The last gear in the drive of a floor robot's brush roller turns the roller, and lets it be pulled out for cleaning. Distances run along the roller's axis from the inner face of the drive's housing.

- Ball bearing: bore 12 mm, from 1 to 6 mm.
- Driving pinion: nylon, module 0.8, 16 teeth, profile shift +0.1, 1,800 rpm, axis 16 mm away, face from 6.2 to 10.1 mm. It is in one piece with a belt pulley, up to 26.7 mm across, that runs on from there to 17.4 mm.
- The roller must turn at 1,200 rpm.
- The roller's square peg, 6.1 mm at its root and 5.9 at its tip, where it is 8 mm across its rounded corners, reaches in to 5 mm. It has to find its way in blind, from a slot whose closed end is 10 mm wide and round about the axis, and its end bears the roller's thrust.
- The housing's nylon lid has a 3.85 mm hole from 17.5 to 20.4 mm to steady the far end.
- Torque: 0.045 N m in use, 0.2 N m when jammed.
- No regreasing in service.
- Needed: 100,000 a year.

The speeds ask for 1.5:1, so the gear has 24 teeth; with a profile shift of −0.1 it keeps the 16 mm centres. I mould it in acetal, which runs well on the nylon pinion and in the nylon lid's plain hole with only the first grease. On an acetal pinion it would wear much faster.

Jammed, the teeth carry 0.2 / 0.0096 = 21 N. On 3.5 mm of face, with a form factor of 0.35, that is about 21 MPa, comfortable for acetal.

The journal is 12.03 mm, a press fit in the bearing, with a shoulder against its far side. The socket goes inside this journal, so bearing and drive share 3.4 mm of length. It is 6.3 mm square with rounded corners, which leaves 1.8 mm of wall at the corners, and has a cone at its mouth to lead the peg in. The slot lets the peg be 1 mm off the axis, and a cone 8.4 mm wide would catch it at 0.2 mm. So the cone opens to 10.4 mm at the mouth, which takes an error of 1.2 mm and leaves a rim of 0.4 mm round it. At 45° it narrows to 7.4 mm by 1.6 mm, and from there to the peg's end at 5 mm the square drives on its full width. The corners of the socket's floor, at 5.1 mm, take the thrust; the middle is cored deeper.

A thin shaft, 3.6 mm at its end, runs out into the lid's hole and keeps the gear from tilting.

The part in CadQuery (millimetres):

```python
"""Roller gear. The output gear with the square socket for the roller; its journal is pressed into the ball bearing."""

import math
import cadquery as cq

CORE_DRAFT = 0.6
SEAM = 0.3
BACKLASH = 0.16  # of the module
ROLLER_PEG = 6
PEG_END = 5
PEG_FLOAT = 0.1
BELT_CASE_W = 18.6
BELT_W = (11.1, 17.1)
ROLLER_BEARING, ROLLER_BEARING_AT = (12, 21, 5), 1  # 6801, sealed
ROLLER_STAGE = (0.8, 16, 24, 0.1)


def tan(degrees):
    return math.tan(math.radians(degrees))


def polar(r, degrees):
    return r * math.cos(math.radians(degrees)), r * math.sin(math.radians(degrees))


def turned(points):
    """A profile of (radius, height) revolved about the upright axis."""
    return cq.Workplane("XZ").polyline(points).close().revolve(360, (0, 0, 0), (0, 1, 0))


def post(d, root, tip, draft=CORE_DRAFT):
    """A round boss or core pin with diameter d at its tip."""
    return turned([(0, root), (d / 2 + (tip - root) * tan(draft), root), (d / 2, tip), (0, tip)])


def teeth(module, count, shift, phase=0.0):
    """Outline of an involute gear, 20 degrees; with phase 0 a tooth points along x, with 0.5 a gap."""
    pitch = module * count / 2
    base, root, tip = pitch * math.cos(math.radians(20)), pitch - module * (1.25 - shift), pitch + module * (1 + shift)

    def half(r):
        roll = math.acos(base / r)
        return math.degrees((math.pi / 2 + 2 * shift * tan(20) - BACKLASH / 2) / count + tan(20) - math.radians(20) - math.tan(roll) + roll)

    radii = (base, 0.6 * base + 0.4 * tip, tip)
    outline = cq.Workplane("XY")
    for k in range(count):
        at = 360 * (k + phase) / count
        up, down = [polar(r, at - half(r)) for r in radii], [polar(r, at + half(r)) for r in radii[::-1]]
        foot = polar(root, at - half(base))
        outline = outline.lineTo(*foot) if k else outline.moveTo(*foot)
        outline = (
            outline.lineTo(*up[0])
            .threePointArc(up[1], up[2])
            .lineTo(*down[0])
            .threePointArc(down[1], down[2])
            .lineTo(*polar(root, at + half(base)))
        )
    return outline.close()


ROLLER_GEAR_W = (6.3, 9.8)

(low, high), (journal, _, width) = ROLLER_GEAR_W, ROLLER_BEARING
r, shoulder = journal / 2 + 0.015, ROLLER_BEARING_AT + width

module, _, count, shift = ROLLER_STAGE
wheel = teeth(module, count, -shift, 0.5).extrude(high - low).translate((0, 0, low))
shaft = cq.Workplane("XY", origin=(0, 0, high)).circle(3.6 / 2).extrude(BELT_CASE_W + 1.6 - high)
hub = turned([(0, 0.1), (r - 0.4, 0.1), (r, 0.7), (r, shoulder), (r + 1, shoulder), (r + 1, low), (0, low)])

socket = (
    cq.Workplane("XY")
    .rect(ROLLER_PEG + SEAM, ROLLER_PEG + SEAM)
    .extrude(PEG_END + PEG_FLOAT)
    .edges("|Z")
    .fillet(0.5)
)

result = (
    wheel.union(post(4.2, high, BELT_W[1] + 0.2))
    .union(shaft)
    .union(hub)
    .cut(socket)
    .cut(post(ROLLER_PEG - 0.6, PEG_END, 7))
    .cut(post(ROLLER_PEG + 1.4, 0.1, 1.6, 45))  # the cone catches a peg that is 1 off the axis, and centres it
)
```
